This insulating frame holds a steel spring that grips a 35 mm rail, and so stops terminal rows sliding.

Datum: middle of the rail's back; x across, y along, z outward from the panel.

- Rail: lip edges at x = ±17.5 (±0.15), front faces at z = 7.5, lips 1 or 1.5 mm thick. Panel at z = 0.
- Latch on by hand; release with a 3.5 x 0.6 mm blade.
- Spring: flat, y = 0.4 to 1.2, up to z = 19.7, inserted from below. Claws at the lips reach y = -0.8. Ears at x = ±7 to ±9 locate it; tongues ending at z = 9, y = 1.9 lock it. Its tail, at x = 22.8 on the rail, can stop the latch.
- Carry 50 N along y, within 10 mm of the lips, into the spring.
- Seat shoulder tags (feet 1.8 x 2.3 mm), a group marker and a 4 mm plug.
- At most 7 mm wide, sides flat.
- -50 to +100 °C, UL 94 V-2.
- 2,000,000 a year.

The frame must insulate, flex at one end and hold many small seats, so it is one injection moulding in PA6 V0. The mould opens along the width, which frees hook, catch and foot slots without undercuts.

The rail recess is 35.4 mm, 0.1 mm over the widest rail. A fixed hook reaches 1.5 mm behind one lip and a catch 1.1 mm behind the other. Three slots make the catch's foot springy. A lug at x = 21.4 meets the spring's tail after 1.4 mm, when the catch is 0.3 mm clear.

The spring's slot is 0.85 mm wide at the top and widens downward by 0.6° a side, so its core draws out. Pads seat the ears at x = ±9.05.

The plug's 4 mm bore and its walls need 5.9 mm, hence a 6 mm body. Pockets from both sides leave a 0.8 mm web and 1.1 mm ribs, so that no thick mass sinks. Beads in the marker grooves stand in 0.3 mm a side to keep the tags.

The part in CadQuery (millimetres):

```python
"""Body."""

import cadquery as cq
from math import hypot, radians, sin, tan

RAIL_W = 35
RAIL_H = 7.5
LIP_X = RAIL_W / 2
LENGTH, WIDTH, TOP = 55, 6, 42.5
DRAFT, CORNER, WEB, SKIN = 0.6, 0.3, 0.8, 0.6  # the edges of the broad faces are left sharp
HALF = WIDTH / 2
POCKET_DEPTH = (WIDTH - WEB) / 2
HEAD_X = -0.8  # the head is symmetric about this line
HEAD = [(21, TOP), (21, 41.6), (25.2, 37.4, 0), (26, 37.4), (26.6, 36.2, 2), (26.8, 34.9),
        (24.7, 34.9), (24.7, 30.1), (LENGTH / 2, 30.1), (LENGTH / 2, 26, 2)]
RECESS, LIP_SLOT, HOOK_REACH, CATCH_REACH = 35.4, 1.6, 1.5, 1.1
STEP_SLOT, STEP_REACH = 1.1, 0.4
JAW_Z = RAIL_H - LIP_SLOT
FOOT_END, FOOT_BOTTOM, FOOT_TOP, LEG_GAP = 28.3, 0.5, 6.3, 0.4
HOOK = [(-24.7, 19.3, 16), (-24.7, 4.9, 0.6), (-20.5, 3.7, 2),
        (HOOK_REACH - LIP_X, 3.7, 1.2), (HOOK_REACH - LIP_X, JAW_Z),  # nose
        (-RECESS / 2, JAW_Z, 0.2), (-RECESS / 2, RAIL_H + LEG_GAP, 0)]
ARCH = [(-16.8, RAIL_H + LEG_GAP, 0), (-16.8, 13, 0.5), (-15.7, 13, 0.5), (-15.6, 10.6, 3),
        (-14.6, 8.6), (-15.8, 8.6, 0.6), (-15.8, RAIL_H)]
FOOT = [(14.2, RAIL_H), (14.8, 18, 1.1), (17.2, 18, 1.2), (RECESS / 2, RAIL_H - STEP_SLOT, 0.2),
        (LIP_X - STEP_REACH, RAIL_H - STEP_SLOT, 0), (LIP_X - STEP_REACH, JAW_Z, 0),
        (LIP_X - CATCH_REACH, JAW_Z, 0.1), (17.1, 3, 5), (19.6, FOOT_BOTTOM),
        (27.1, 0.8, 1), (FOOT_END, 1.8, 1), (FOOT_END, FOOT_TOP, 0), (24.3, FOOT_TOP, 0), (22, 14.2, 12)]
SPRING_SLOTS = [[(17.1, 18.7, 0.5), (19.2, 20.1, 0.5), (19.9, 6.3, 0.6), (18.5, 6.3, 0.6), (18.15, 17.6, 1.5)],
                [(19.85, 20.9, 0.6), (21.4, 20.9, 0.6), (21.5, 17, 2), (21.9, 16, 1.5), (21.85, 13.1, 0.8), (20.2, 13.1, 0.8)],
                [(20.25, 12, 0.7), (21.7, 12, 0.7), (22.9, 6.4, 0.7), (20.55, 6.4, 0.9)]]
CHEEK = [(22.4, 12.5, 0), (23.3, 8.9, 2.2), (FOOT_END, 8.9, 1), (FOOT_END, 5.9, 0), (23.5, 5.9, 0), (22.4, 10, 0)]
CHEEK_T = 1
BLADE_POCKET, BLADE_DEPTH = [(24.3, 6.9), (26.7, 6.9), (26, 2.2, 0.5), (24.7, 2.2, 0.5)], 5.1
LAND = [(11.6, 0), (30, 0), (30, 26.6), (26.2, 26.6), (25, 23.3), (19.9, 23.3), (19.9, 21.6),
        (14, 18.1), (13.7, 8.4), (11.6, 8.4)]  # the foot's face stands a little proud
LAND_H = 0.1
CELL_L, CELL_H, RIB, LEAST_CELL = 16, 9.6, 1.1, 1.5
GATE = (-0.2, 14)  # the middle of one cell
GATE_FLOOR, GATE_CORNER = 0.6, 4
GATE_WALL = 1.6  # cored from the back
DIMPLE_D, DIMPLE_DEPTH, RING_D, RING_H, PIP_D, PIP_R = 4.2, 0.7, 5.2, 0.15, 1.4, 0.2
FIELD = [(-27.4, 29.2), (-24.6, 29.2), (-24.6, 33.4), (-18.8, 39.5), (-21.3, 41.1), (-21.3, 41.6),
         (-10.4, 41.6), (-10.4, 31.6), (-5.9, 31.6, 0.9), (-5.9, 22.2), (-2.5, 22.2), (-2.5, 31.6),
         (1.1, 31.6), (1.1, 22.2), (4.5, 22.2), (4.5, 31.6), (9.3, 31.6, 0.6), (9.3, 24.5), (11.3, 25.7),
         (11.3, 22.7), (19.6, 22.7), (19.6, 21.1), (13.7, 17.5), (13.4, 8.7), (-13.2, 8.7, 2),
         (-14.7, 10.6, 2), (-14.8, 14.1, 1.6), (-18.3, 14.1, 1.6), (-18.3, 10.4), (-23.7, 13.7),
         (-23.7, 19.5, 14), (-27.4, 26.2, 1)]
POCKETS = [[(15.5, 37.9), (18.2, 37.9, 1), (22.8, 33.2), (20, 31.6, 1), (15.5, 31.6)],
           [(21.4, 28.3), (22.7, 28.3), (22.7, 31.8), (21.4, 31.1)],
           [(23.5, 28.9), (25.5, 28.9), (25.5, 25.8, 1), (24.8, 23.7), (23.5, 23.7)],
           [(22.2, 21.7), (24.3, 22.9), (22.2, 17.6)]]
UPRIGHT_W, UPRIGHT_H, UPRIGHT_Z, UPRIGHT_PITCH = 1.5, 8, 27.1, 7
STEPPED = [(14.3, 30.3), (20.5, 30.3), (20.5, 27.2), (22.5, 27.2), (22.5, 23.7), (12.3, 23.7), (12.3, 27.2), (14.3, 27.2)]
STEPPED_FIELD = [(14.3, 27), (20.5, 27), (20.5, 23.7), (14.3, 23.7)]
STEPPED_DEPTH, STEPPED_FIELD_DEPTH = 2.8, 3
LABEL = [(-9.1, 41.2), (13.7, 41.2, 0.8), (13.7, 36.7), (6.6, 36.7), (6.6, 32.5), (-1.5, 32.5), (-1.5, 36.7), (-9.1, 36.7)]
LABEL_DEPTH = 0.1
HOOK_POCKET = [(-23.7, 13), (-18.4, 9.8), (-18.4, 8.7), (-19.1, 8), (-19.1, 4.8), (-22.3, 5.3, 0), (-23.7, 5.6)]
HOOK_POCKET_DEPTH = 1.1
HOOK_CORE = [(-23.7, 13), (-21.5, 11.6), (-21.5, 10.2), (-23.7, 10.2)]  # thins the hook from the back
HOOK_WINDOW = [(-22.3, 9.2, 0), (-19.1, 8.6, 0), (-19.1, 4.8), (-22.3, 5.3, 0)]  # open down to the grip spring
FOOT_POCKET = [(19.7, 5.4), (22.5, 5.4), (22.9, 4, 2), (23, 1.5), (19.8, 1.5)]
BORES = [(-13.8, 4, 23.4, 5.9, 26.3), (15.8, 2.8, 10, 4.4, 11.1),
         (HEAD_X, 2.8, 13, 4.4, 14.1)]  # x, diameter, depth; diameter and depth of the column round it
BORE_LEAD = 0.25
SOCKETS = [(HEAD_X, 16, 3.6, 10), (HEAD_X, 5, 4.6, 10), (11.8, 3.9, 3.6, 14.3)]  # x, length, width, depth
UPPER_GROOVE, LOWER_GROOVE, SHOULDER = (22, 40.6), (24.3, 38.3), 45
GROOVE_W, GROOVE_DEPTH, GROOVE_LEAD, BEAD_R, BEAD_H, BEAD_DEPTH = 2.1, 2.6, 0.4, 0.5, 0.3, 1.4
SPRING_T = 0.8
SPRING_R = 0.5
SPRING_Y = 0.8
BOW_TOP = 18
BOW_H = 2.6
BOW_Z = BOW_TOP - BOW_H
BAR_X, BAR_W, EAR_TOP = 8, 2, BOW_TOP + 1.7
BAR_IN, BAR_OUT = BAR_X - BAR_W / 2, BAR_X + BAR_W / 2
LUG_X = 21.4
LUG_Z = 3.6
SLOT_PLAY, WAY_L, WAY_W, WAY_TOP = 0.05, 3.7, 1.9, 8.6  # the claws come in by two wider ways
WAYS = [(-RECESS / 2, 0), (17.3, 0)]  # the foot's way leaves a wall beside its pocket
SEAT_X = BAR_OUT + SLOT_PLAY
ROOF = [(20.6, BOW_TOP + 0.7, 3), (12, BOW_TOP, 0), (SEAT_X, BOW_TOP, SPRING_R),
        (SEAT_X, EAR_TOP + 0.2, 0), (BAR_IN - 0.5, EAR_TOP + 0.2, 0), (BAR_IN - 0.5, BOW_Z, 0)]
SLOT = ([(-23.4, 0, 0), (24.4, 0, 0), (23.9, 5.8), (LUG_X, 5.8), (LUG_X, LUG_Z), (20.7, LUG_Z)] + ROOF
        + [(-x, *rest) for x, *rest in ROOF[::-1]] + [(-20.9, 9.4), (-23.3, 9.4)])
PADS = [[(side * x, z) for x, z in [(SEAT_X, 13), (SEAT_X, EAR_TOP), (outer, EAR_TOP), (14, 8), (SEAT_X + 0.5, 8)]]
        for side, outer in [(-1, 16.8), (1, 14.6)]]
GATE_CORE = [(-7, 13.9), (7, 13.9), (7, 18.7), (-7, 18.7)]  # opens the slot from the back above the gate's cell


def outline(corners, radius=CORNER):
    """A closed wire through corners on the XZ plane, each rounded by its own radius or the usual one."""
    arcs = []
    for before, (x, z, *own), after in zip(corners[-1:] + corners[:-1], corners, corners[1:] + corners[:1]):
        r = own[0] if own else radius
        corner = cq.Vector(x, z)
        back = (cq.Vector(*before[:2]) - corner).normalized()
        ahead = (cq.Vector(*after[:2]) - corner).normalized()
        half = back.getAngle(ahead) / 2
        middle = corner + (back + ahead).normalized() * (r / sin(half) - r)
        arcs.append((r, corner + back * (r / tan(half)), middle, corner + ahead * (r / tan(half))))
    path = cq.Workplane("XZ").moveTo(arcs[-1][3].x, arcs[-1][3].y)
    for r, start, middle, end in arcs:
        path = path.lineTo(start.x, start.y)
        if r > 0:
            path = path.threePointArc((middle.x, middle.y), (end.x, end.y))
    return path.close()


def rectangle(width, height, x=0, z=0):
    """The outline of a rounded rectangle about (x, z)."""
    return outline([(x + i * width / 2, z + j * height / 2) for i, j in [(-1, -1), (1, -1), (1, 1), (-1, 1)]])


def rim(shape):
    """The edges of an outline end to end in one sense, each as its first, middle and last point."""
    loose = [[e.startPoint(), e.positionAt(0.5), e.endPoint()] for e in shape.edges().vals()]
    spans = [loose.pop(0)]
    while loose:
        end = spans[-1][2]
        gaps = [min((s[0] - end).Length, (s[2] - end).Length) for s in loose]
        span = loose.pop(gaps.index(min(gaps)))
        spans.append(span if (span[0] - end).Length < (span[2] - end).Length else span[::-1])
    area = sum((a.cross(b) + b.cross(c)).y for a, b, c in spans)
    return spans if area > 0 else [span[::-1] for span in spans[::-1]]


def drafted(shape, depth, y=0):
    """An outline drawn out from y toward the front (toward the back if depth < 0), narrowing by the draft."""
    spans = rim(shape)
    inward = []  # normals at the first, middle and last point of each edge
    for first, middle, last in spans:
        along = (last - first).normalized()
        chords = [(middle - first).normalized(), along, (last - middle).normalized()]
        inward.append([cq.Vector(0, 1, 0).cross(c * (2 * c.dot(along)) - along) for c in chords])

    sections = []
    for level, inset in [(y, 0), (y - depth, abs(depth) * tan(radians(DRAFT)))]:
        lift = cq.Vector(0, level, 0)
        corners = [span[0] + lift + (a[2] + b[0]) * (inset / (1 + a[2].dot(b[0])))
                   for span, a, b in zip(spans, inward[-1:] + inward[:-1], inward)]
        edges = []
        for span, normals, start, end in zip(spans, inward, corners, corners[1:] + corners[:1]):
            if (span[1] - span[0]).cross(span[2] - span[1]).Length < 1e-9:
                edges.append(cq.Edge.makeLine(start, end))
            else:
                edges.append(cq.Edge.makeThreePointArc(start, span[1] + lift + normals[1] * inset, end))
        sections.append(cq.Wire.assembleEdges(edges))
    return cq.Solid.makeLoft(sections, True)


def pockets(depth, *shapes, back=False):
    """The rooms of pockets sunk from the front or the back."""
    side = 1 if back else -1
    return cq.Workplane().newObject([drafted(shape, side * depth, side * HALF) for shape in shapes])


def lattice_cells():
    """The diamonds between the ribs, cut to the rim; the gate's comes first."""
    length, height = CELL_L / 2, CELL_H / 2
    scale = 1 - RIB / 2 * hypot(length, height) / (length * height)
    a, b = length * scale, height * scale
    diamonds = []
    for shift in (0, 0.5):
        for i in range(-2, 3):
            for j in range(-3, 4):
                x, z = GATE[0] + (i + shift) * CELL_L, GATE[1] + (j + shift) * CELL_H
                diamond = outline([(x + a, z), (x, z + b), (x - a, z), (x, z - b)], 0)
                diamonds.append(cq.Face.makeFromWires(diamond.val()))
    field = cq.Face.makeFromWires(outline(FIELD, 0).val())
    cells = cq.Compound.makeCompound(diamonds).intersect(field).Faces()
    middle = cq.Vector(GATE[0], 0, GATE[1])
    cells = sorted([f for f in cells if f.Area() > LEAST_CELL], key=lambda f: (f.Center() - middle).Length)
    gate = sorted(cells[0].Vertices(), key=lambda v: v.Z)
    cells[0] = cells[0].fillet2D(GATE_CORNER, [gate[0], gate[-1]])
    rounded = []
    for face in cells:
        smooth = [v.toTuple() for e in face.Edges() if e.geomType() == "CIRCLE" for v in e.Vertices()]
        sharp = [v for v in face.Vertices() if v.toTuple() not in smooth]
        rounded.append(cq.Workplane(obj=face.fillet2D(CORNER, sharp) if sharp else face))
    return rounded


def marker_grooves(mouth, back=False):
    """One groove in each shoulder, open to one side; past a plain lead-in two beads keep a tag's foot."""
    depth = WIDTH - SKIN
    inward = -1 if back else 1
    bead_x = GROOVE_W / 2 + BEAD_R - BEAD_H
    beads = [cq.Solid.makeCone(BEAD_R + GROOVE_LEAD * tan(radians(DRAFT)), BEAD_R + depth * tan(radians(DRAFT)),
                               depth - GROOVE_LEAD, cq.Vector(x, inward * (GROOVE_LEAD - HALF), -BEAD_DEPTH),
                               cq.Vector(0, inward, 0)) for x in (-bead_x, bead_x)]
    groove = pockets(depth, rectangle(GROOVE_W, 2 * GROOVE_DEPTH), back=back).cut(cq.Workplane().newObject(beads))
    return cq.Workplane().newObject([
        groove.rotate((0, 0, 0), (0, -1, 0), -side * SHOULDER)
        .translate((HEAD_X + side * mouth[0], 0, mouth[1])).val() for side in (-1, 1)])


def deep_front():
    """What is cored from the front past the middle: lower marker grooves and screwdriver pocket."""
    return marker_grooves(LOWER_GROOVE).add(pockets(BLADE_DEPTH, outline(BLADE_POCKET)))


def deep_back():
    """What is cored from the back past the middle: upper marker grooves and the gate's cell."""
    return (marker_grooves(UPPER_GROOVE, back=True)
            .add(pockets(WIDTH - GATE_FLOOR - GATE_WALL, gate_cell, back=True))
            .add(pockets(POCKET_DEPTH + 2 * SLOT_PLAY, outline(GATE_CORE), back=True)))


def spring_slot():
    """The room for the grip spring, widening downward by the draft."""
    mouth = SPRING_T + SLOT_PLAY + 2 * EAR_TOP * tan(radians(DRAFT))
    height = EAR_TOP + 1
    low, high = mouth / 2, mouth / 2 - height * tan(radians(DRAFT))
    slot = (cq.Workplane("YZ")
            .polyline([(SPRING_Y - low, 0), (SPRING_Y + low, 0), (SPRING_Y + high, height), (SPRING_Y - high, height)])
            .close().extrude(LENGTH / 2, both=True)
            .intersect(outline(SLOT).extrude(-HALF)))
    ways = cq.Workplane().pushPoints(WAYS).rect(WAY_L, WAY_W).extrude(WAY_TOP, taper=DRAFT)
    return slot.union(ways)


def top_seats():
    """The room for test plug, group marker and pegs, sunk from the top."""
    seats = cq.Workplane()
    for x, length, width, depth in SOCKETS:
        seats = seats.union(cq.Workplane(origin=(x, 0, 0)).rect(length, width).extrude(depth, taper=DRAFT))
    for x, d, depth, *_ in BORES:
        seats = seats.union(cq.Workplane(origin=(x, 0, 0)).circle(d / 2).extrude(depth, taper=DRAFT))
        lead = cq.Solid.makeCone(d / 2 + BORE_LEAD, d / 2 - BORE_LEAD, 2 * BORE_LEAD, cq.Vector(x, 0, 0))
        seats = seats.union(cq.Workplane(obj=lead))
    return seats.rotate((0, 0, 0), (1, 0, 0), 180).translate((0, 0, TOP))


gate_cell, *cells = lattice_cells()
profile = [(HEAD_X - x, *rest) for x, *rest in HEAD] + HOOK + ARCH + FOOT + [(HEAD_X + x, *rest) for x, *rest in HEAD[::-1]]
uprights = [rectangle(UPRIGHT_W, UPRIGHT_H, HEAD_X + side * UPRIGHT_PITCH / 2, UPRIGHT_Z) for side in (-1, 1)]

# Front half, drafted from the parting in the middle
body = (cq.Workplane(obj=drafted(outline(profile), HALF))
        .cut(pockets(POCKET_DEPTH, *cells, *uprights, *map(outline, POCKETS)))
        .cut(pockets(HALF, *map(outline, SPRING_SLOTS)))
        .mirror("XZ", union=True))  # the back is ribbed alike
for x, *_, column, depth in BORES:
    body = body.union(cq.Workplane(origin=(x, 0, TOP - depth)).circle(column / 2).extrude(depth - SKIN))

# Cheek that keeps the screwdriver in its pocket
layer = cq.Workplane("XZ", origin=(0, CHEEK_T - HALF, 0)).rect(2 * LENGTH, 2 * LENGTH).extrude(CHEEK_T)
body = body.union(cq.Workplane(obj=drafted(outline(CHEEK), HALF)).intersect(layer))

# Pads on the back: they seat the spring's ears and carry the sole when the bracket is pushed over
for pad in PADS:
    body = body.union(cq.Workplane("XZ").polyline(pad).close().extrude(-HALF))

# Pockets that differ front and back, grooves and seats
for rooms in (pockets(STEPPED_DEPTH, outline(STEPPED)), pockets(STEPPED_FIELD_DEPTH, outline(STEPPED_FIELD, 0)),
              pockets(WIDTH - STEPPED_FIELD_DEPTH - WEB, outline(STEPPED), back=True),
              pockets(HOOK_POCKET_DEPTH, outline(HOOK_POCKET)), pockets(HALF + SPRING_Y - SPRING_T / 2, outline(HOOK_WINDOW)),
              pockets(POCKET_DEPTH, outline(HOOK_CORE), back=True), pockets(POCKET_DEPTH, outline(FOOT_POCKET)),
              pockets(LABEL_DEPTH, outline(LABEL)), pockets(GATE_FLOOR, gate_cell),
              deep_front(), deep_back(), top_seats(), spring_slot()):
    body = body.cut(rooms)

# Land on the foot
front = cq.Compound.makeCompound(body.faces("<Y").vals())
land = cq.Face.makeFromWires(outline(LAND, 0).translate((0, -HALF, 0)).val())
for face in front.intersect(land).Faces():
    body = body.union(cq.Workplane(obj=cq.Solid.extrudeLinear(face, cq.Vector(0, -LAND_H, 0))))

# Gate: a ring, a dimple and the pip
gate = cq.Workplane("XZ", origin=(GATE[0], GATE_FLOOR - HALF, GATE[1]))
ball = (DIMPLE_D**2 / 4 + DIMPLE_DEPTH**2) / (2 * DIMPLE_DEPTH)
ring = gate.circle(RING_D / 2).extrude(RING_H, both=True)
dimple = gate.workplane(offset=RING_H + ball - DIMPLE_DEPTH).sphere(ball)
pip = (gate.workplane(offset=-DIMPLE_DEPTH).circle(PIP_D / 2).extrude(DIMPLE_DEPTH + GATE_FLOOR)
       .faces("<Y").edges().fillet(PIP_R))
body = body.union(ring).cut(dimple).union(pip)

result = body
```
